A small motor raises and lowers a toy robot, and the robot must not sink when the power goes off. Your part is the first step of the gearing.

Measure from the motor's front face. The smooth 2 mm shaft ends at 9 mm, and the bearing boss ends at 1.6 mm. The acetal wheel is centred at 7.4 mm, with its axis 9 mm from the shaft's and at right angles to it. It has 24 straight teeth of module 0.5, 20° pressure angle, 2.5 mm wide. Other gears run past on both sides, 3.9 mm from the shaft's axis at the nearest, and another hub starts at 13.8 mm.

The motor turns at up to 9,400 rpm and gives 0.7 mN·m running, 2.6 stalled. The box is closed and greased. The moulder has no unscrewing tools. 100,000 a year.

Holding without power calls for a worm with a single start and a shallow lead. The wheel's pitch diameter is 12 mm, so 9 mm between axes leaves 6 mm for the worm. The lead angle is atan(0.5 / 6) = 4.8°, which locks while friction is above about 0.08. Very slippery grease could go below that, so holding has to be tested.

The outside is 6.9 mm, which leaves at least 0.45 mm to the nearest gear. The 8 mm length covers the mesh with room at both ends, and the ends are chamfered 1 mm.

The wheel's teeth are straight, not set to the lead, so I make the groove 0.06 mm wider than the theory asks.

I mould it in nylon, which runs well against acetal. The mould parts along the worm's axis, so nothing has to unscrew. The bore is 1.95 mm for a press fit. It is blind and 5.6 mm deep, so the shaft's end sets the worm's place on assembly.

CAD program (build123d, mm):

```python
"""Worm. z = 0 is its middle, 7.4 mm from the motor's front face; the motor lies toward -z."""

import math
from build123d import *

PIN = 2
SHAFT_SEAT = PIN - 0.05  # on a smooth shaft
HIP = (3, 50)
MODULE = 0.5
PINION = 10
MESH_IN = 0.1  # spur gears stand so much closer than their pitch circles ask, as the play of their bores parts them
MOTOR_SHAFT = 9
SECTOR_MODULE, SECTOR = 0.8, 40
CLUTCH_GEAR = 40
STEP_GEAR = 32
WORM_D = 6
WORM_L = 8
CLUTCH_WAY, STEP_WAY, WORM_WHEEL_WAY = -8.5, 75, 21  # directions from one axis to the next
LIFT_MOTOR_Y = 43


def polar(centre, radius, angle):
    return (centre[0] + radius * math.cos(math.radians(angle)), centre[1] + radius * math.sin(math.radians(angle)))


CLUTCH_AT = polar(HIP, SECTOR_MODULE * (SECTOR + PINION) / 2 - MESH_IN, CLUTCH_WAY)
STEP_AT = polar(CLUTCH_AT, MODULE * (CLUTCH_GEAR + PINION) / 2 - MESH_IN, STEP_WAY)
WORM_WHEEL_AT = polar(STEP_AT, MODULE * (STEP_GEAR + PINION) / 2 - MESH_IN, WORM_WHEEL_WAY)


def spot(axis, point, at):
    u, v = point[:2]
    return Vector({"x": (at, u, v), "y": (u, at, v), "z": (u, v, at)}[axis])


def led_in(axis, centre, d, start, end, lead=0.3):
    """A hole with a lead-in chamfer at its start."""
    way = math.copysign(lead, end - start)
    return turned(axis, centre, [(0, start), (d / 2 + lead, start), (d / 2, start + way), (d / 2, end), (0, end)])


def turned(axis, centre, profile):
    """A revolved sketch of (radius, place along the axis)."""
    wire = Wire.make_polygon([spot(axis, (centre[0] + r, centre[1]), at) for r, at in profile])
    return Solid.revolve(Face(wire), 360, Axis(spot(axis, centre, 0), spot(axis, (0, 0), 1)))


def cut(*tools):
    add(list(tools), mode=Mode.SUBTRACT)


def worm_bore():
    """It is blind, and stops on the shaft's end."""
    return led_in("z", (0, 0), SHAFT_SEAT, -WORM_L / 2, WORM_WHEEL_AT[0] - LIFT_MOTOR_Y + MOTOR_SHAFT, 0.2)


lead, root, tip = math.pi * MODULE, WORM_D / 2 - 1.25 * MODULE, WORM_D / 2 + MODULE
flank = math.tan(math.radians(20))
half = lead / 4 + 0.03  # the groove is a little wide, as the wheel's teeth are straight
with BuildPart() as worm:
    Cylinder(tip - 0.05, WORM_L)
    chamfer(worm.edges().filter_by(GeomType.CIRCLE), 1)
    groove = Face(Wire.make_polygon([(r, 0, s * (half + (r - WORM_D / 2) * flank)) for r, s in ((root, -1), (tip, -1), (tip, 1), (root, 1))]))
    turn = Solid.sweep(groove, Wire([Edge.make_helix(lead, lead, WORM_D / 2)]), is_frenet=True)
    for k in range(-4, 4):
        cut(turn.moved(Pos(0, 0, k * lead)))
    cut(worm_bore())

result = worm.part
```
